Frame of a 0.9 kg indoor toy car; one a year. Origin on the floor, 92 mm behind the front axle; x left, y rear, z up.

- Front arms: 2.5 mm pivot pins along y at x=±22, z=40; arms fill y=−93…−76; 26 mm between clips.
- Rear gearbox, 46 wide: 2.5 mm pin along x at y=36, z=39.
- Rear strut eyes, 6 mm bore, 8 long: (±36.6,51.7,97.3), along x.
- Rack, 5 wide: underside z=43.5, y=−105, travel ±5.6.
- Steering cover: seat z=47.6, screws (±14.8,−87), (±14.8,−62).
- Steering motor, held in the cover: axis along y at x=0, z=66.8; its rear boss, 9.9 across, ends at y=−65.7 and needs a stop behind it.
- Trim lever: pivot (0,−84), ±4°; finger tab 16 ahead, clamp 12 behind.
- Battery 52x73x15 and plug 10.2x5.2x20, from below; M3 door screw (−31.5,−10), in a brass insert 4 across and 4 long.
- Board: z=58, screws (−20,−23), (20,13).
- Switch 6.9x12.7x8: (−36.5,6).
- Body and seats: z=54, screws (±38,−35), (±41,43), (±36,−22), (±36,30).
- Nose guard: screws (±7,−116.3).
- Loads: 150 N on the nose; 92 N per rear strut.

Almost everything on the car bolts to this frame, and only one is made, so it is a single PA12 powder print with 1.8 mm walls. No mould has to open round its towers, lips and lugs.

The steering box and the battery bay are the two stiff boxes. A cored cross beam joins them, and gussets and 3 mm keels lead the nose load into the bay's sides. A bar ties the two rear strut towers together.

The bay measures 53 x 74 x 15.5 mm inside, 0.5 mm clear of the pack at each side and end. A notch lets a finger reach the pack, and a pocket beside it takes the plug.

Printed faces are too coarse for gears and pins. Pivot holes are therefore reamed to 2.55 mm in line. The cover's rim and the rack's two sills are milled from one zero, because their height difference sets the rack's mesh. The box's outer sides stop the rack.

The model, in CadQuery:

```python
"""Chassis."""

from math import cos, radians, sin
import cadquery as cq

SIDES = (1, -1)  # left, right
X, Y, Z = cq.Vector(1, 0, 0), cq.Vector(0, 1, 0), cq.Vector(0, 0, 1)
WALL = 1.8
GAP = 0.3  # running play between printed faces
BOSS_D, PILOT_D, CLEAR_D = 6, 2.1, 2.9  # for 2.6 mm tapping screws
SMALL_PILOT_D = 1.75  # for 2.2 mm tapping screws
PILOT_DEPTH = 7
PIVOT_RUN_D = 2.55
PIVOT_GRIP = 26
TIE_POST_D = 3.4
TIE_Z = 4
FRONT_Y = -92
DASH_Y = -32
BULKHEAD_Y = 40
BODY_SCREWS = [(38, -35), (41, 43)]
GUARD_SCREW, GUARD_TONGUE_Z, GUARD_TONGUE_H = (7, -116.3), 38, 8
SEAT_SCREWS = [(36, -22), (36, 30)]
MODULE = 0.6
MOTOR_TEETH = 9
LAY_TEETH = 47
FIRST_CENTRES = MODULE * (MOTOR_TEETH + LAY_TEETH) / 2
MOTOR_130 = (20.1, 15.1, 25, 5, 3, 6.15, 1.6, 9, 9.9, 2.3)  # the FA-130 outline
DECK_Z, DECK_TOP, DECK_X, DECK_FRONT, DECK_REAR = 52, 54, 46, -39, 48
PACK, PACK_PLAY = (52, 73, 15), 0.5  # five of the largest IEC HR6 cells side by side, with links and sleeve
BAY_REAR, BAY_Z, BAY_LEAD = 27, 35.5, 0.6  # inside of the battery bay, and its lead-in
BAY_X, BAY_FRONT = PACK[0] / 2 + PACK_PLAY, BAY_REAR - PACK[1] - 2 * PACK_PLAY
POCKET_X, POCKET_Y, NOTCH_Y, NOTCH_H = 42.2, (-16, 24), (-2, 18), 9  # beside the bay lie the plug and its loop; a finger reaches the pack through the notch
PACK_RIB_X = 14
DOOR_SCREW, DOOR_T, DOOR_TONGUE = (-31.5, -10), 2, 1.2
DOOR_LIPS = [(BAY_X, (-44, -26)), (POCKET_X, (-12, 20))]  # the wall that each hangs on, and its ends
DOOR_BOSS_D = 8.6
INSERT_D = 4
INSERT_ROOM = 6
LEAD_WAY = ((BAY_X + WALL + POCKET_X) / 2, POCKET_Y[0] + 3.2)
DECK_POST = cq.Vector(37.5, -8, DECK_TOP)  # the battery's leads are tied to it
BOARD_AT = (0, -5, 58)
BOARD_HOLES = [(-20, -18), (20, 18)]
XT30_W = 10.2
XT30_H = 5.2
SWITCH_AT, SWITCH_SCREW_X = (-36.5, 6, DECK_TOP), 6.1  # it stands on its face, in a pocket, under two washers
SWITCH_W = 6.9
SWITCH_L = 12.7
SWITCH_H = 8
SWITCH_LEVER, SWITCH_TRAVEL = (3, 4, 4), 4
NOSE_X, NOSE_Y, NOSE_BACK, NOSE_Z, NOSE_TOP = 16.8, -112.5, -56.8, 27, 47.6  # outside of the steering box
NOSE_FLOOR = NOSE_Z + WALL
GUSSET_Y, KEEL_W = -68.5, 3  # gussets and keels lead the front axle's load into the sides of the bay
STEER_ARM = 13
RACK_Y = FRONT_Y - STEER_ARM
RACK_W = 5
RACK_Z = 43.5
SILL_Z = RACK_Z - 0.05  # the rack slides on two milled sills
STEER_LAY_Z, STEER_MOTOR_Y = 50, -93
STEER_MOTOR_Z = STEER_LAY_Z + FIRST_CENTRES
COVER_SCREWS = [(14.8, -87), (14.8, -62)]
POST_Y = -84
PEG_D = 5.5
TRIM_TAIL = 12
TRIM_RANGE = 4
TRIM_TAB = 16
TRIM_TAB_D = 4.5
ARM_X, ARM_Z, ARM_FRONT, ARM_REAR, ARM_D = 22, 40, -93, -76, 6.4  # arm's pivot, between the lugs
ARM_LUG = 5
STRUT_LUG = 4.5
STRUT_L = 49
EYE_D = 9.4
EYE_L = 8
SPIGOT_D = 5.8
REAR_EYE, REAR_LEAN = cq.Vector(36.6, 56, 48.5), 5
REAR_TOP = REAR_EYE + cq.Vector(0, -sin(radians(REAR_LEAN)), cos(radians(REAR_LEAN))) * STRUT_L
SWING_Y, SWING_Z, SWING_X, SWING_D, SWING_LUG = 36, 39, 23, 7.6, 6  # the gearbox's pivot
CASE_X = 31


def block(x, y, z):
    """A block between two values on each axis."""
    size = [abs(end - start) for start, end in (x, y, z)]
    return cq.Workplane("XY").box(*size).translate((sum(x) / 2, sum(y) / 2, sum(z) / 2))


def peg(at, way, d, length):
    """A round boss or hole that starts at the point and runs one way."""
    return cq.Workplane(cq.Plane(origin=at, normal=way)).circle(d / 2).extrude(length)


def bore(at, way, d, length, lead=0.3):
    """A hole with a lead-in at the mouth."""
    return peg(at, way, d, length).union(cq.Solid.makeCone(d / 2 + lead, d / 2, lead, cq.Vector(at), way))


def prism(plane, origin, points, length):
    """A closed outline on a plane, extruded along the plane's normal."""
    return cq.Workplane(plane, origin=origin).polyline(points).close().extrude(length)


def both(points):
    """Points on the left and their mirror images on the right."""
    return [(side * p[0], *p[1:]) for p in points for side in SIDES]


def whole(half):
    """A path or outline from its left half, which runs from the middle outward."""
    return [(-p[0], *p[1:]) for p in half[::-1] if p[0]] + list(half)


def spigot(eye, way):
    """The shoulder and hollow spigot that a strut's eye turns on; way points to its screw."""
    start = eye - way * (EYE_L / 2 + GAP)
    return (
        peg(start, -way, EYE_D - 1, 2)
        .union(peg(start, way, SPIGOT_D, EYE_L + 2 * GAP))
        .cut(bore(start + way * (EYE_L + 2 * GAP), -way, PILOT_D, EYE_L + GAP))
    )


def tie_post(foot, away):
    """A post that two leads are tied to; its cap leans away from them and keeps the tie on."""
    cap = peg(foot + Z * (TIE_Z + 2.5) + away * 0.6, Z, TIE_POST_D + 1.4, 1.5)
    return peg(foot - Z, Z, TIE_POST_D, TIE_Z + 4).union(cap)


bay_x, nose_in, floor = BAY_X + WALL, NOSE_X - WALL, NOSE_FLOOR

# Deck with its side rails, battery bay, plug pocket and steering box
deck = whole([(DECK_X, DECK_FRONT), (DECK_X, DECK_REAR), (CASE_X + 2, DECK_REAR), (CASE_X + 2, SWING_Y + 5)])
chassis = prism("XY", (0, 0, DECK_Z), deck, DECK_TOP - DECK_Z).edges("|Z").fillet(2)
for side in SIDES:
    chassis = chassis.union(block((side * (DECK_X - WALL), side * DECK_X), (DASH_Y + 4, BULKHEAD_Y - 1), (DECK_Z, DECK_TOP + 4)))
notch = (
    prism("YZ", (BAY_X, 0, 0), [(NOTCH_Y[end], BAY_Z + up * NOTCH_H) for end, up in ((0, -1), (1, -1), (1, 1), (0, 1))], WALL)
    .edges("|X")
    .fillet(4)
)
lead_in = (
    cq.Workplane("XY", origin=(0, (BAY_FRONT + BAY_REAR) / 2, BAY_Z))
    .rect(2 * (BAY_X + BAY_LEAD), BAY_REAR - BAY_FRONT + 2 * BAY_LEAD)
    .extrude(BAY_LEAD, taper=45)
)
chassis = (
    chassis.union(block((-bay_x, bay_x), (NOSE_BACK, BAY_REAR + WALL), (BAY_Z, DECK_TOP)))
    .union(block((bay_x, POCKET_X + WALL), (POCKET_Y[0] - WALL, POCKET_Y[1] + WALL), (BAY_Z, DECK_TOP)))
    .union(block((-NOSE_X, NOSE_X), (NOSE_Y, NOSE_BACK), (NOSE_Z, NOSE_TOP)))
    .cut(block((-BAY_X, BAY_X), (BAY_FRONT, BAY_REAR), (BAY_Z, DECK_Z)))
    .cut(lead_in)
    .cut(block((bay_x, POCKET_X), POCKET_Y, (BAY_Z, DECK_Z)))
    .cut(notch)
    .cut(block((-nose_in, nose_in), (NOSE_Y + WALL, NOSE_BACK - WALL), (floor, NOSE_TOP)))
    .cut(block((-NOSE_X, NOSE_X), (RACK_Y - RACK_W / 2 - GAP, RACK_Y + RACK_W / 2 + GAP), (SILL_Z, NOSE_TOP)))
    .cut(block((-NOSE_X, NOSE_X), (NOSE_BACK - WALL, NOSE_BACK), (NOSE_TOP - 0.5, NOSE_TOP)))  # the cover rests on the milled rim alone
)

# A cored cross beam joins box and bay, with a gusset and a keel on each side
beam = (NOSE_BACK + WALL, BAY_FRONT - WALL)
chassis = chassis.cut(block((KEEL_W - NOSE_X, NOSE_X - KEEL_W), beam, (BAY_Z, DECK_Z)))
for side in SIDES:
    gusset = [(side * NOSE_X, GUSSET_Y), (side * bay_x, NOSE_BACK), (side * NOSE_X, NOSE_BACK)]
    keel = [(NOSE_BACK, NOSE_Z), (beam[1], BAY_Z), (NOSE_BACK, BAY_Z)]
    chassis = (
        chassis.cut(block((side * NOSE_X, side * (BAY_X - 1)), beam, (BAY_Z, DECK_Z)))
        .union(prism("XY", (0, 0, BAY_Z), gusset, NOSE_TOP - 0.5 - BAY_Z))
        .union(prism("YZ", (side * NOSE_X, 0, 0), keel, -side * KEEL_W))
    )

# Ribs over the battery; lips and boss for its door; way for its leads
for side in SIDES:
    chassis = chassis.union(block((side * PACK_RIB_X, side * (PACK_RIB_X + WALL)), (BAY_FRONT, BAY_REAR), (BAY_Z + PACK[2] + PACK_PLAY, DECK_Z)))
ledge = BAY_Z - DOOR_T - GAP
for inside, (start, end) in DOOR_LIPS:
    slot = inside + WALL + DOOR_TONGUE + GAP
    lip = [(inside + 1, BAY_Z + 5), (slot + WALL, BAY_Z + 1), (slot + WALL, ledge - 1.5), (inside + BAY_LEAD, ledge - 1.5), (inside + BAY_LEAD, ledge), (slot, ledge), (slot, BAY_Z), (inside + 1, BAY_Z)]
    chassis = chassis.union(prism("XZ", (0, start, 0), lip, start - end))
lead_way = (
    cq.Workplane("XY", origin=(*LEAD_WAY, DECK_Z))
    .rect(XT30_W + 1.4, XT30_H + 0.8)
    .extrude(DECK_TOP - DECK_Z)
    .edges("|Z")
    .fillet(1.5)
)
chassis = (
    chassis.union(peg((*DOOR_SCREW, BAY_Z), Z, DOOR_BOSS_D, DECK_TOP - BAY_Z))
    .cut(peg((*DOOR_SCREW, BAY_Z), Z, INSERT_D, INSERT_ROOM))
    .cut(lead_way)
    .union(tie_post(DECK_POST, Y))
)

# Steering: cover bosses, pivot and slots for the trim lever, the motor's back stop, tongue for the guard
for x, y in both(COVER_SCREWS):
    chassis = chassis.union(peg((x, y, NOSE_Z), Z, BOSS_D, NOSE_TOP - NOSE_Z))
    chassis = chassis.cut(bore((x, y, NOSE_TOP), -Z, PILOT_D, PILOT_DEPTH))
chassis = chassis.cut(bore((0, POST_Y, floor), -Z, PEG_D, WALL))
swing = 2 * sin(radians(TRIM_RANGE))
for y, length, width in (
    (POST_Y - TRIM_TAB, TRIM_TAB_D + TRIM_TAB * swing, TRIM_TAB_D + 2 * GAP),
    (POST_Y + TRIM_TAIL, CLEAR_D + TRIM_TAIL * swing + GAP, CLEAR_D + GAP),
):
    chassis = chassis.cut(cq.Workplane("XY", origin=(0, y, NOSE_Z)).slot2D(length, width).extrude(WALL))
stop_y, stop_z = STEER_MOTOR_Y + MOTOR_130[2] + MOTOR_130[9] + GAP, STEER_MOTOR_Z - 2
stop = [(stop_y, floor), (stop_y, stop_z), (stop_y + 3, stop_z), (stop_y + 5.5, NOSE_TOP), (stop_y + 5.5, floor)]
chassis = chassis.union(cq.Workplane("YZ").polyline(stop).close().extrude(2, both=True))
chassis = chassis.union(block((-11.7, 11.7), (-119.5, NOSE_Y), (GUARD_TONGUE_Z, GUARD_TONGUE_Z + GUARD_TONGUE_H)))
for x, y in both([GUARD_SCREW]):
    chassis = chassis.cut(bore((x, y, GUARD_TONGUE_Z), Z, PILOT_D, PILOT_DEPTH))

# Lugs for the arms and for the gearbox; rear strut towers
for side in SIDES:
    out = X * side
    lug = [(side * x, ARM_Z + z) for x, z in [(nose_in, -7), (ARM_X, -3.2), (ARM_X, 3.2), (nose_in, 5)]]
    for y, length in ((ARM_FRONT - ARM_LUG, ARM_LUG), (ARM_REAR, PIVOT_GRIP - ARM_LUG + ARM_FRONT - ARM_REAR)):
        chassis = (
            chassis.union(prism("XZ", (0, y, 0), lug, -length))
            .union(peg((side * ARM_X, y, ARM_Z), Y, ARM_D + 0.4, length))
            .cut(bore((side * ARM_X, y, ARM_Z), Y, PIVOT_RUN_D, length))
        )
    inner = side * (SWING_X + GAP)
    swing_lug = [(BAY_REAR + 1, BAY_Z), (SWING_Y, BAY_Z), (SWING_Y + 3.8, SWING_Z), (SWING_Y + 3.8, DECK_Z), (BAY_REAR + 1, DECK_Z)]
    chassis = (
        chassis.union(prism("YZ", (inner, 0, 0), swing_lug, side * SWING_LUG))
        .union(peg((inner, SWING_Y, SWING_Z), out, SWING_D + 0.4, SWING_LUG))
        .cut(bore((inner + side * SWING_LUG, SWING_Y, SWING_Z), -out, PIVOT_RUN_D, SWING_LUG))
    )
    top = cq.Vector(side * REAR_TOP.x, REAR_TOP.y, REAR_TOP.z)
    tower = [(24, DECK_TOP), (SWING_Y + 5, DECK_TOP), (51, 67), (top.y + 4.7, top.z + 4.7), (top.y - 4.7, top.z + 4.7), (42.5, 68)]
    chassis = chassis.union(prism("YZ", (side * (CASE_X - GAP), 0, 0), tower, -side * STRUT_LUG))
    chassis = chassis.union(spigot(top, out))
chassis = chassis.union(block((-CASE_X + 1, CASE_X - 1), (REAR_TOP.y - 2, REAR_TOP.y + 2), (REAR_TOP.z - 3, REAR_TOP.z + 2)))

# Seats for board and switch; holes for the screws of body and seats
for x, y in BOARD_HOLES:
    at = (BOARD_AT[0] + x, BOARD_AT[1] + y, BOARD_AT[2])
    chassis = chassis.union(peg(at, -Z, 5, BOARD_AT[2] - DECK_Z))
    chassis = chassis.cut(bore(at, -Z, SMALL_PILOT_D, BOARD_AT[2] - DECK_Z))
switch_screws = [cq.Vector(SWITCH_AT) + cq.Vector(side * SWITCH_SCREW_X, 0, SWITCH_H) for side in SIDES]
for at in switch_screws:
    chassis = chassis.union(peg(at, -Z, BOSS_D, SWITCH_H))
switch = cq.Workplane("XY", origin=SWITCH_AT)
standing = (True, True, False)
chassis = (
    chassis.union(switch.box(SWITCH_W + 2 * GAP + 3, SWITCH_L + 2 * GAP + 3, 3, centered=standing))
    .cut(switch.box(SWITCH_W + 2 * GAP, SWITCH_L + 2 * GAP, SWITCH_H, centered=standing))
    .cut(switch.box(SWITCH_LEVER[0] + 1, SWITCH_LEVER[1] + SWITCH_TRAVEL + 1.5, 4))
)
for at in switch_screws:
    chassis = chassis.cut(bore(at, -Z, PILOT_D, SWITCH_H + 0.3))
for x, y in both(BODY_SCREWS + SEAT_SCREWS):
    chassis = chassis.cut(peg((x, y, DECK_Z), Z, CLEAR_D, DECK_TOP - DECK_Z))

result = chassis
```
